Behind a motor's coils, four copper strips join the windings: three phases of a 600 V drive and the star point. This piece holds them apart. It also brings the temperature sensor's socket out to where it can be reached. Datum: its seat on the insulator's wall; angles from the first tooth.
- Seat: a wall from radius 61.4 to 63.9, with a flat at 62.6 across 0°, and notches 6.15 wide and 2.5 deep at 0°, 120° and 240°.
- Strips: on edge, 1 thick and 3.5 high, with forks for the coil ends that rise 9.2 above the strips' lower edge, at radii 51.5, 54.5, 57.5 and 60.5. At least 3 of creepage between them.
- Coil ends of 0.9 rise at radius 48.9, 5° to either side of each of the 15 teeth.
- Two leads of 1.4 pass outside at 0°, centred on radius 63.3.
- Sensor socket: 34 above the seat, at radius 45.5 and 12°, with a round tail of 6.5. A bearing hub of radius 38 stands inside. The rear shield's wall starts 33 above the seat, with a hole of 14 there for the post's end and the socket.
- Up to 155 °C, later soaked in resin. 3,000 a year.

The ring sits over hot coils and carries bare copper, so it is PPS-GF40. Grooves, keys and post all draw one way or the other from its flat side, so a plain two-part mould makes it.

It spans radius 49.5 to 63.75 and is 6.3 high. The inside stays open for the coil ends, and a flat at 62.6 lets the outer leads by. The grooves are 1.2 wide over a floor of 1.5. A strip's top lies at 5.0, so the ribs stand 1.3 above it. From strip to strip the surface path is about 1.3 + 1.7 + 1.3 = 4.3. At a fork, which rises past the rib, it falls to about 3.1, just over the 3 asked.

Two keys, 6 wide and 2.2 long, drop into two of the three notches. They do not fix the angle alone: the ring also drops in when turned by 120° either way, and then the post misses its hole in the rear shield. So the ring's flat must lie over the wall's flat, and this is checked before the strips go in: once the coil ends are welded into the forks, the ring can't be lifted and turned.

The post is 10.6 at its foot, which leaves 2.2 to the bearing hub. Its bore opens from 6 to 6.7, takes the socket's tail and leads the sensor's wires up. It joins the ring over a narrow strip, so it needs care until the resin has set.

The part in build123d (millimetres):

```python
"""Connection ring. z = 0 is its seat, and the first tooth lies toward +y; angles count anticlockwise, seen from +z.

STACK_AT, STACK_END, CARRIER_AT and POST_TO are distances behind the motor's flange face.
"""

from functools import cache
from math import cos, radians, sin
from build123d import *

STACK_AT = 103
STACK_L = 155
STACK_END = STACK_AT + STACK_L
TEETH = 15
TOOTH_TO = 61.4
WALL_FLAT = 62.6
WALL_H = 14
WALL_R = 63.9
KEY_W = 6
KEY_H = 2.5
CARRIER_AT, CARRIER_FLOOR, CARRIER_H, CARRIER_R = STACK_END + WALL_H, 1.5, 6.3, 49.5
BUS_T = 1
BUS_R = {"U": 51.5, "V": 54.5, "W": 57.5, "star": 60.5}
POST_D, POST_BORE, POST_R, POST_TO = 10.6, 6, 45.5, 306  # it brings the sensor's socket out through the rear shield
UP = (Align.CENTER, Align.CENTER, Align.MIN)


def turned_by(point, angle):
    a = radians(angle)
    return point[0] * cos(a) - point[1] * sin(a), point[0] * sin(a) + point[1] * cos(a)


def half_section(*points):
    """A closed outline of (radius, z) to revolve about z."""
    with BuildSketch(Plane.XZ) as s:
        with BuildLine():
            Polyline(*points, close=True)
        make_face()
    return s.sketch


POST_XY = turned_by((0, POST_R), 180 / TEETH)
PITCH = 360 / TEETH
TOOTH_ANGLES = [k * PITCH for k in range(TEETH)]
KEY_ANGLES = TOOTH_ANGLES[::5]  # notches in the end insulator's wall


def lead_flat():
    """What is taken off the insulators and the carrier to let the brake leads pass."""
    with BuildSketch() as s:
        with Locations((0, WALL_FLAT + 2)):
            Rectangle(40, 4)
    return s.sketch


@cache
def make_connection_ring():
    """Four grooves for the bus rings, whose ribs give 3 of creepage, two keys for the end insulator's notches, and the post of the sensor's socket. The coils' ends rise freely inside it."""
    groove, post = BUS_T / 2 + 0.1, POST_TO - CARRIER_AT
    with BuildPart() as p:
        revolve(half_section((CARRIER_R, 0), (WALL_R - 0.15, 0), (WALL_R - 0.25, CARRIER_H), (CARRIER_R + 0.1, CARRIER_H)), Axis.Z)
        extrude(lead_flat(), CARRIER_H, taper=-0.6, mode=Mode.SUBTRACT)
        for r in BUS_R.values():
            revolve(half_section((r - groove, CARRIER_FLOOR), (r + groove, CARRIER_FLOOR), (r + groove + 0.06, CARRIER_H), (r - groove - 0.06, CARRIER_H)), Axis.Z, mode=Mode.SUBTRACT)
        with BuildSketch():
            with PolarLocations(TOOTH_TO + 1.1, 2, 90 + KEY_ANGLES[1], 2 * KEY_ANGLES[1]):
                Rectangle(2, KEY_W)
        extrude(amount=0.3 - KEY_H, taper=4)
        with Locations(POST_XY):
            Cone(POST_D / 2, POST_D / 2 - 0.35, post, align=UP)
            Cone(POST_BORE / 2, POST_BORE / 2 + 0.35, post, align=UP, mode=Mode.SUBTRACT)
    return p.part


result = make_connection_ring()
```
